A gooseneck lamp lights the wheel of a bench grinder, but its foot has to stand beyond the right edge of the cast base. This bracket carries it there.

Origin: the lamp's axis on the deck; x right, y back, in mm.

- Deck: flat up to x -47, with M8 threads at (-110, -13) and (-66, -13).
- Lamp: under 1 kg, round foot of 52 diameter, four M4 screws on a 42 circle at 45°.
- Lamp cable: its clip is held by an M4 screw at (-72, 3).
- Load: a hand that sets the lamp pushes with 30 N, 500 above the bracket. The shade should give no more than a few millimetres.
- Room: left of x -63 a sliding cover passes 17 above the deck; bracket and screw heads stay below it.
- Dry abrasive dust.
- One per machine, 300 a year.

The push on the lamp sets the thickness. 30 N at 500 mm bends the plate with 15,000 N mm. At the nearer bolt hole 45 mm of width is left, so in 6 mm plate the stress is 15,000 / (45 x 6² / 6) = 56 MPa, well within mild steel.

Stiffness matters more. Over the 40 mm between that bolt and the lamp's foot the plate bends by 15,000 x 40 / (205,000 x 972) = 0.003 rad, which moves the shade 1.5 mm. Plate of 3 mm would let it move eight times as far, 12 mm.

The thickness also gives the M4 screws of lamp and clip 6 mm of thread, so no nuts are needed below. An M8 cap screw on a lock washer ends 14.8 mm above the deck, under the sliding cover.

The bracket is a flat rectangle, 152 x 54 mm, with rounded corners. It is cut by laser, then drilled and tapped in a jig.

CAD program (FreeCAD, mm):

```python
"""Lamp bracket."""

from math import cos, radians, sin
import FreeCAD as App
import Part
from FreeCAD import Vector

CLEAR = {4: 4.5, 5: 5.5, 6: 6.6, 8: 9, 10: 11, 14: 15.5}
CLIP_LEG = 14
LAMP_BRACKET_T = 6
LAMP_BOLTS = [(-110, -13), (-66, -13)]
BRACKET_CLIP = (-72, 17)


def polar(r, angle):
    return r * cos(radians(angle)), r * sin(radians(angle))


def bolt_circle(d, count, start=0):
    return [polar(d / 2, start + 360 * k / count) for k in range(count)]


def rounded(us, vs, radius, height):
    """A plate with rounded upright edges, standing on z = 0."""
    plate = Part.makeBox(us[1] - us[0], vs[1] - vs[0], height, Vector(us[0], vs[0], 0))
    upright = [e for e in plate.Edges if e.BoundBox.ZLength > height / 2]
    return plate.makeFillet(radius, upright)


def holes(d, depth, places):
    return [Part.makeCylinder(d / 2, depth, Vector(x, y, 0)) for x, y in places]


LAMP_SCREWS = bolt_circle(42, 4, 45)
LAMP_BRACKET_TAPS = [*LAMP_SCREWS, (BRACKET_CLIP[0], BRACKET_CLIP[1] - CLIP_LEG)]

bracket = rounded((LAMP_BOLTS[0][0] - 14, 28), (-27, 27), 8, LAMP_BRACKET_T)
bracket = bracket.cut(holes(CLEAR[8], LAMP_BRACKET_T, LAMP_BOLTS))
bracket = bracket.cut(holes(4, LAMP_BRACKET_T, LAMP_BRACKET_TAPS))

result = bracket
Part.show(result)
```
